Two parallel plates grip the four arm roots of a small quadrotor. This is the lower one. Measure from its centre; the arms lie on the diagonals.

1. Each arm, a 12 mm square tube, rests on the plate from 24 outwards. M3 bolts from below pass at 30 and 41.
2. Upright columns 2 mm thick stand radially on the diagonals, from 47 to 66. They're slotted 2.05 mm high from inside to about 52, and come on from outside with the arms.
3. Thrust and hard landings each bring up to 1.4 N m of bending per arm at 57 out.
4. The autopilot, 28 g, hangs below from M3 studs at (±27, ±13).
5. A USB stick, 56 x 18 x 8 mm, lies on top beside the tower. Its centre is at (-7, -78), its length turned -8 degrees from x. It must come off without undoing anything else.

Weight matters. 100 a year.

The plate works as one flange of a sandwich round the arms. Between 24 and 57, an arm's 1.4 N m becomes a couple of about 42 N, which presses on the plates at both ends of that length. So the diagonals stay solid, and the five windows lie in the middle and towards the sides.

I rout it from 2 mm phenolic laminate, to fit the columns' slots. The outline is an 86 mm square with corners blunted at 57, each with a 2.05 mm slot and a 1 mm lead-in. The column's lap keeps the plate from turning. The four slots are deep enough to leave 0.1 mm clear between plate and column at the corners of their round ends. With slots 0.2 mm shallower, the two would overlap there by 0.1 mm.

Twelve holes of 3.2 mm take the eight arm bolts and the four studs.

The USB stick would otherwise need a bracket. Instead an ear 22 mm wide grows from one edge and reaches 6 mm past the stick. Two 3.2 mm holes, close to the stick's sides, take a cable tie, which is cut to free it.

CAD program (FreeCAD, mm):

```python
"""Lower core plate."""

import math
import FreeCAD as App
import Part
from FreeCAD import Vector

ARM_ANGLES = (180, 270, 0, 90)  # front, left, rear, right
DECK_TURN = 45
M3_CLEAR = 3.2
CORE_BOLTS = (30, 41)
PLATE = 2
SLOT = PLATE + 0.05  # a push fit, set to each batch of sheet by the cutter's offset
LAP_R, LAP_GAP, LAP_LEAD = 52, 0.35, 1  # the centre of a column's slot end, from there to the deck's, and the lead-in at each mouth; the flanks locate; the ends' corners clear by 0.1, and would touch at a gap of 0.45
DECK_SIDE, DECK_TIP = 86, 57
WINDOW_R = 3
TIE_HOLE = 3.2
TIE_T = 0.8
PILOT_HOLES = (54, 26)
STICK_AT, STICK_ANGLE, STICK = (50, -60), 37, (56, 18, 8)
EAR_W = 22  # carries the stick
Z = Vector(0, 0, 1)


def polar(r, angle):
    return r * math.cos(math.radians(angle)), r * math.sin(math.radians(angle))


def corners(pitch):
    return [(i * pitch[0] / 2, j * pitch[1] / 2) for i, j in ((1, 1), (-1, 1), (-1, -1), (1, -1))]


def place(x, y, angle=0):
    return App.Placement(Vector(x, y, 0), App.Rotation(Z, angle))


STICK_PLACE = place(*STICK_AT, STICK_ANGLE)


def upright_edges(shape):
    return [e for e in shape.Edges if abs(e.CenterOfMass.z - PLATE / 2) < 0.01]


def rectangle(length, width, x=0, y=0):
    """A sheet-thick block centred on x, y."""
    return Part.makeBox(length, width, PLATE, Vector(x - length / 2, y - width / 2, 0))


def rounded_rectangle(length, width, radius, x=0, y=0):
    block = rectangle(length, width, x, y)
    return block.makeFillet(radius, upright_edges(block))


def hole(diameter, x, y):
    return Part.makeCylinder(diameter / 2, PLATE, Vector(x, y, 0))


def half_lap(depth, width):
    """A slot from its mouth at the origin along x to the centre of its round end, with a lead-in on both sides."""
    flare = width / 2 + LAP_LEAD
    start, end = Vector(depth, -width / 2, 0), Vector(depth, width / 2, 0)
    sides = Part.makePolygon([
        end,
        Vector(LAP_LEAD, width / 2, 0),
        Vector(-1, flare + 1, 0),
        Vector(-1, -flare - 1, 0),
        Vector(LAP_LEAD, -width / 2, 0),
        start,
    ])
    round_end = Part.Arc(start, Vector(depth + width / 2, 0, 0), end).toShape()
    return Part.Face(Part.Wire(sides.Edges + [round_end])).extrude(Vector(0, 0, PLATE))


def deck_blank():
    """The square that all decks share, with a half lap in each blunted corner."""
    tips = rectangle(2 * DECK_TIP, 2 * DECK_TIP).rotated(Vector(0, 0, 0), Z, 45)
    blank = rectangle(DECK_SIDE, DECK_SIDE).common(tips)
    blank = blank.makeFillet(2, upright_edges(blank))
    lap = half_lap(DECK_TIP - LAP_R - LAP_GAP, SLOT)
    return blank.cut([
        lap.transformed(place(*polar(DECK_TIP, angle), angle + 180).toMatrix())
        for angle in (45, 135, 225, 315)
    ])


def core_bolt_places():
    return [polar(r, angle - DECK_TURN) for angle in ARM_ANGLES for r in CORE_BOLTS]


def core_windows():
    windows = [rounded_rectangle(22, 22, WINDOW_R)]
    windows += [rounded_rectangle(24, 14, WINDOW_R, 0, y) for y in (28, -28)]
    windows += [rounded_rectangle(14, 14, WINDOW_R, x, 0) for x in (28, -28)]
    return windows


stick, reach = place(0, 0, -DECK_TURN) * STICK_PLACE, STICK[1] / 2 + 6
ear = rounded_rectangle(EAR_W, 60, WINDOW_R, 0, 30 - reach).transformed(stick.toMatrix())
plate = deck_blank().fuse(ear).removeSplitter()
plate = plate.makeFillet(WINDOW_R, [
    e for e in upright_edges(plate)
    if abs(e.CenterOfMass.y + DECK_SIDE / 2) < 0.01 and abs(e.CenterOfMass.x) < DECK_SIDE / 3
])

holes = [hole(M3_CLEAR, x, y) for x, y in core_bolt_places() + corners(PILOT_HOLES)]
for side in (-1, 1):
    tie = stick.multVec(Vector(0, side * (STICK[1] + TIE_T) / 2, 0))
    holes.append(hole(TIE_HOLE, tie.x, tie.y))

result = plate.cut(core_windows() + holes)
Part.show(result)
```
